Radio aerials on a racing quadcopter are limp wires 0.8 mm thick, and they need a stiff cover that holds them straight and away from the propellers. Two go on each craft, 1,000 a year.

- The cover pushes into a soft socket of 2.9 mm bore, up to 6.5 mm deep, with a shoulder at the bottom.
- A soft cap, bored 2.9 mm and 14 mm deep, closes the other end.
- The last 31 mm of wire does the receiving at 2.4 GHz. It must lie at least 15 mm clear of the socket.
- The wire slides in loosely, and draws back a little when the craft is opened.
- From the shoulder to the cap's end there is room for 65 mm.
- It must not screen the signal, and should bend in a crash rather than break.

This is a length of nylon tube, sawn off. Nylon passes radio and bends a good way before it breaks, and stock tube needs no tool.

The socket and cap fix the outside at 3 mm: 0.1 mm over their bores, so both grip by their own stretch. A bore of 1.8 mm leaves a 0.6 mm wall and 1 mm of play round the wire, enough for it to slide.

The length is 55 mm. With the wire's tip 1 mm short of the end, its receiving part starts 54 - 31 = 23 mm from the shoulder, which is 16.5 mm clear of the deepest socket. The cap adds less than 1 mm, so the whole stays well inside the 65 mm. The ends are square and alike, so it can go in either way round.

The model, in build123d:

```python
"""Aerial tube."""

from build123d import *

TUBE_D, TUBE_BORE, TUBE_L = 3, 1.8, 55
UP = (Align.CENTER, Align.CENTER, Align.MIN)

with BuildPart() as tube:
    Cylinder(TUBE_D / 2, TUBE_L, align=UP)
    Hole(TUBE_BORE / 2)

result = tube.part
```
